A 14 kg battery, 204 wide, 450 long and 96 high, slides into the robot from one side. Hold it there in all directions. Datum is the floor's top under the middle of the battery's outer end; lengths run inward from that end.

The battery rides on two strips, 20 wide and 15 high, 58 mm to either side. Their M5 screws go into the floor at 60 and 360. Ears at the battery's outer end have M6 clearance holes 117 mm to either side, at its mid-height. A foam pad 50 high, squeezed to 4.2 mm, takes up play at the inner end, where a wall stands at 460.

Other hardware rises through the aluminium floor: bolt heads of 13 mm at 34 to one side, lengths 188 and 228, and M8 studs at 74, lengths 108 and 308. More heads start 107.5 out. On the other side the floor's flat top ends at 89, where it bends down. The way out is an opening from 15.5 to 118 mm above the floor's top. Driving pushes the battery across with 50 N. Sixty a year.

The battery has to be guided, held down and stopped, so I fold a channel from 2 mm 5052-H32. It is laser cut, then welded to the floor, which is aluminium too. Where the floor bends down, the base overhangs its flat by 16 mm. So the welds run along the outer end and the other side, clear of the bolt heads there, and the strips' screws clamp the base too.

Inside it is 206 mm wide, 1 mm clear on each side. Outside it is 210, which passes the bolt heads that start at 107.5. The sides rise to 116 mm, under the 118 of the way out. Lips 16 mm wide turn in over the battery with 1 mm to spare, so it can't lift.

At the inner end a flange 77 mm high backs the foam pad. At the outer end a tab on each side turns out by 22 mm and carries a pressed-in M6 nut, so two screws through the ears draw the battery against the pad.

The base has 5.5 mm holes for the strips' screws and 16 mm ones round the bolt heads and studs. The 50 N across is small for folded sides on a base that is welded down.

The model, in build123d:

```python
"""Battery tray."""

import math
from functools import cache
from build123d import *

SKIN, SKIN_R = 2, 2  # panels: sheet and inside bend radius
SEAM = 0.4  # between neighbouring facets and panels
PLATE = 6
REAR_FLOOR_Z = 186
BATTERY_X, BATTERY_Y, BATTERY = 366, 208, (204, 450, 96)  # middle and outer end; width, length and height
RUNNER_X, RUNNER = 58, (20, 420, 15)
CASTER_X = 440
BUFFER_Y = 100
CLEAR = {2: 2.4, 2.5: 2.9, 3: 3.4, 4: 4.5, 5: 5.5, 6: 6.6, 8: 9}  # clearance holes
CLINCH = {4: (5.4, 7.9, 2), 6: (8.7, 11, 4)}  # shank, body, height
CUT = Mode.SUBTRACT


def corners(dx, dy, x=0, y=0):
    return [(x + i * dx / 2, y + k * dy / 2) for i in (-1, 1) for k in (-1, 1)]


def frame(origin, z, x=None):
    return Plane(origin, x_dir=x, z_dir=z).location


def disc(d, z0, z1, places=((0, 0),), mode=Mode.ADD, on=Location()):
    with Locations(*(on * Pos(*p, (z0 + z1) / 2) for p in places)):
        Cylinder(d / 2, abs(z1 - z0), mode=mode)


def holes(d, z0, z1, places=((0, 0),), on=Location()):
    disc(d, z0, z1, places, CUT, on)


def sides_of(facet):
    return list(zip(facet, [*facet[1:], facet[0]]))


def normal_of(facet):
    return sum((a.cross(b) for a, b in sides_of(facet)), Vector()).normalized()


def common_side(one, other):
    for i, (a, b) in enumerate(sides_of(one)):
        way = (b - a).normalized()
        for k, ends in enumerate(sides_of(other)):
            low, high = sorted((p - a).dot(way) for p in ends)
            if all((p - a).cross(way).length < 0.01 for p in ends) and min(high, (b - a).length) - max(low, 0) > 1:
                return i, k, way.dot(ends[1] - ends[0]) > 0


def set_back(facet, amounts):
    """The facet with each side moved in by its amount."""
    normal, ways = normal_of(facet), [(b - a).normalized() for a, b in sides_of(facet)]
    starts = [p + normal.cross(way) * amount for p, way, amount in zip(facet, ways, amounts)]
    return [starts[k] + ways[k] * ((starts[k - 1] - starts[k]).cross(ways[k - 1]).dot(normal) / ways[k].cross(ways[k - 1]).dot(normal)) for k in range(len(facet))]


def folded(facets, t, r, behind):
    """Sheet metal from the facets of one face. Each is bent from the first facet that it shares a side with,
    and stands a seam away from the others; the metal lies toward the point behind the first."""
    facets = [[Vector(p) for p in facet] for facet in facets]
    if normal_of(facets[0]).dot(Vector(behind) - facets[0][0]) > 0:
        facets[0].reverse()
    amounts, bends = [[0] * len(facet) for facet in facets], []
    for k, child in enumerate(facets):
        for count, i in enumerate(i for i in range(k) if common_side(facets[i], child)):
            if count == 0 and common_side(facets[i], child)[2]:
                child.reverse()
            mine, its, _ = common_side(facets[i], child)
            a, b = sides_of(facets[i])[mine]
            n1, n2 = normal_of(facets[i]), normal_of(child)
            angle, convex = n1.get_angle(n2), (b - a).cross(n1).dot(n2) > 0
            half = math.tan(math.radians(angle / 2))
            amounts[i][mine] = amounts[k][its] = t * convex * half + (SEAM / 2 if count else r * half)
            if count == 0:
                bends.append((i, mine, k, its, angle, convex))
    flats = [set_back(facet, amount) for facet, amount in zip(facets, amounts)]
    parts = [Solid.extrude(Face(Wire.make_polygon(flat)), normal_of(flat) * -t) for flat in flats]
    for i, mine, k, its, angle, convex in bends:
        (a, b), (c, d), n = sides_of(flats[i])[mine], sides_of(flats[k])[its], normal_of(flats[i])
        way = (b - a).normalized()
        start, end = a + way * max(0, (d - a).dot(way)), a + way * min((b - a).length, (c - a).dot(way))
        axis = Axis(start + n * (-r - t if convex else r), n.cross(normal_of(flats[k])))
        parts.append(Solid.revolve(Face(Wire.make_polygon([start, end, end - n * t, start - n * t])), angle, axis))
    return parts[0].fuse(*parts[1:]).solid()


def flange(a, b, reach, short):
    """A facet that stands out by the vector reach from the side a-b, less short at each end."""
    way = (Vector(b) - Vector(a)).normalized() * short
    return [Vector(a) + way, Vector(b) - way, Vector(b) - way + Vector(reach), Vector(a) + way + Vector(reach)]


REAR_FLOOR_TOP = REAR_FLOOR_Z + PLATE
RUNNER_Z, RUNNER_Y = REAR_FLOOR_TOP + SKIN, BATTERY_Y - RUNNER[1] / 2
BATTERY_Z = RUNNER_Z + RUNNER[2]
RUNNER_HOLES = [(0, -150), (0, 150)]
RUNNER_SCREWS = [(BATTERY_X + side * RUNNER_X, RUNNER_Y + y) for side in (-1, 1) for _, y in RUNNER_HOLES]
BATTERY_END = frame((BATTERY_X, BATTERY_Y, BATTERY_Z + BATTERY[2] / 2), (0, 1, 0), (-1, 0, 0))  # its second axis is z
BATTERY_SCREWS = [(side * (BATTERY[0] / 2 + 15), 0) for side in (-1, 1)]
PIVOT_SCREWS, BUFFERS = corners(80, 40, CASTER_X), [(CASTER_X, side * BUFFER_Y) for side in (-1, 1)]
PAD_GAP = 4.2
PAD = (160, 50)
BATTERY_STOP_Y = BATTERY_Y - BATTERY[1] - PAD_GAP


@cache
def make_battery_tray():
    """A channel with lips over the battery, a stop at its inner end, and two tabs for the battery's ears.
    It is drawn where it lies in the robot: the brief's datum is at (366, 208, 192), lengths run toward -y,
    the bolt heads lie toward +x, and z is up."""
    half, near, low, top = BATTERY[0] / 2 + 1 + SKIN, BATTERY_STOP_Y - SKIN, REAR_FLOOR_TOP, BATTERY_Z + BATTERY[2] + 1 + SKIN
    base = [(BATTERY_X + x, y, low) for x, y in ((-half, near), (half, near), (half, BATTERY_Y), (-half, BATTERY_Y))]
    facets = [base, flange(*base[:2], (0, 0, RUNNER[2] + PAD[1] + 12), 16)]
    for side in (-1, 1):
        wall = [(BATTERY_X + side * half, y, z) for y, z in ((near + 6, low), (BATTERY_Y - SKIN, low), (BATTERY_Y - SKIN, top), (near + 6, top))]
        facets += [wall, flange(*wall[2:], (-side * 16, 0, 0), 8), flange(*wall[1:3], (side * 22, 0, 0), 34)]
    with BuildPart() as tray:
        add(folded(facets, SKIN, SKIN_R, (BATTERY_X, 0, 400)))
        holes(CLEAR[5], low, low + SKIN, RUNNER_SCREWS)
        holes(16, low, low + SKIN, PIVOT_SCREWS[:2] + BUFFERS)
        holes(CLINCH[6][0], -SKIN, 0, BATTERY_SCREWS, BATTERY_END)
    return tray.part


result = make_battery_tray()
```
